- Frames the main breaker's handles on a steel mains panel. It hides the breaker's fixing screws and closes the gap round it; only a tool may remove it.
- Datum: centre of the breaker, on the panel's face; u to the right, v up, in mm.
- Breaker: a collar 101.4 x 53.4 stands 5.8 proud. Inside it the handles sweep 17 up and down, and a finger must reach them.
- Fixing screws: heads 2.4 high at u ±39.3, v ±35.
- Panel: M4 threads at u ±67.5, v −41.
- Rear cover below: top edge at v −57, but at v −67 to the left of its cable notch. The notch, u −83 to −39 where the guard enters it, is open at the top and is to be covered down to v −70.
- Room: u −130 to 92, v up to 52.
- Indoors, 2,000 a year.

I make the guard a shallow tray, moulded in flame-retardant ABS because mains parts lie behind it. The stepped outline and the screw bosses then come out of the mould in one shot.

The breaker's collar sets the height: 5.8 mm, a gap of 0.2 and a 2 mm wall make 8. The opening is 102 x 54 mm, so only 0.3 mm is left round the collar and the handles stay free.

The tray spans u −89 to 81 and rises to v 42, which covers all four fixing screws. Its lower edge comes within 0.5 mm of the rear cover. From there a tongue 41 mm wide drops into the cable notch, to v −71.

Under each M4 screw a boss reaches down to the panel. Without it, tightening would press the 2 mm face inward. The rim leans 1.5° so that the guard leaves the mould.

The model, in FreeCAD:

```python
"""Main guard. The breaker's centre, the brief's datum, lies at MAIN_AT: x = u + 6, y = v + 577. z = 0 is the panel's face."""

import FreeCAD as App
import Part
from FreeCAD import Vector
from math import radians, sin, tan

ROOT_R = 0.8
TRAY_DRAFT = 1.5
TRAY_EDGE_R = 1
TRAY_CORNER_R = (2, 1)
MAIN_AT, MAIN_WINDOW = (6, 577), (102, 54)
GUARD_H, GUARD_WALL = 8, 2
MAIN_GUARD = [(-83, 619), (-83, 524), (-75, 524), (-75, 506), (-34, 506), (-34, 520.5), (63, 520.5), (63, 524), (87, 524), (87, 619)]
Z = Vector(0, 0, 1)
CLEAR = {3: 3.4, 4: 4.8, 5: 5.5, 6: 7, 8: 9}
SCREWS = [Vector(MAIN_AT[0] + side * 67.5, 536, 0) for side in (-1, 1)]


def rounded_line(points, radii):
    """Closed lines through the points, with an arc of the given radius at each corner."""
    spans = []
    for k, (b, radius) in enumerate(zip(points, radii)):
        if not radius:
            spans.append((b, None, b))
            continue
        u = (points[k - 1] - b).normalize()
        v = (points[(k + 1) % len(points)] - b).normalize()
        half = u.getAngle(v) / 2
        middle = b + (u + v).normalize() * (radius / sin(half) - radius)
        spans.append((b + u * (radius / tan(half)), middle, b + v * (radius / tan(half))))
    edges = []
    for span, following in zip(spans, spans[1:] + spans[:1]):
        if span[1] is not None:
            edges.append(Part.Arc(*span).toShape())
        edges.append(Part.LineSegment(span[2], following[0]).toShape())
    return Part.Wire(edges)


def inset(spots, by):
    """A square-cornered outline, drawn anticlockwise, moved inward."""
    return [b + Z.cross((b - a).normalize() + (c - b).normalize()) * by for a, b, c in zip(spots[-1:] + spots, spots, spots[1:] + spots)]


def tray_body(edge, skin, height, radius, radii):
    """A drafted block inside the outline, with rounded corners and a rounded top edge."""
    spots = [Vector(*corner) for corner in edge]
    notches = [(b - a).cross(c - b).z < 0 for a, b, c in zip(spots[-1:] + spots, spots, spots[1:] + spots)]
    draft = height * tan(radians(TRAY_DRAFT))
    foot = rounded_line(inset(spots, skin), [radii[notch] for notch in notches])
    top = rounded_line(inset(spots, skin + draft), [radii[notch] + (draft if notch else -draft) for notch in notches])
    top.translate(Z * height)
    body = Part.makeLoft([foot, top], True, True)
    return body.makeFillet(radius, [e for e in body.Edges if e.CenterOfMass.z > height - 0.001])


def tray(edge, depth, wall, screws):
    """A moulded cover with a drafted rim, and a boss under each screw."""
    shell = tray_body(edge, 0, depth, TRAY_EDGE_R, TRAY_CORNER_R)
    shell = shell.cut(tray_body(edge, wall, depth - wall, wall / 4, TRAY_CORNER_R[::-1]))
    profile = [(0, 0), (4.3, 0), (4.5, depth - wall), (5.5, depth - wall), (5.5, depth - 1), (0, depth - 1)]
    post = Part.Face(rounded_line([Vector(x, 0, z) for x, z in profile], [0, 0, ROOT_R, 0, 0, 0]))
    post = post.revolve(Vector(0, 0, 0), Z, 360)
    shell = shell.multiFuse([post.translated(place) for place in screws]).removeSplitter()
    for place in screws:
        shell = shell.cut(Part.makeCone(CLEAR[4] / 2 + 0.1, CLEAR[4] / 2, depth, place))
    return shell


def window(spot, size, radius):
    u, v = size[0] / 2, size[1] / 2
    points = [Vector(spot[0] + i * u, spot[1] + j * v, 0) for i, j in ((-1, -1), (1, -1), (1, 1), (-1, 1))]
    return Part.Face(rounded_line(points, [radius] * 4))


guard = tray(MAIN_GUARD, GUARD_H, GUARD_WALL, SCREWS)
guard = guard.cut(window(MAIN_AT, MAIN_WINDOW, ROOT_R).extrude(Z * GUARD_H))

result = guard
Part.show(result)
```
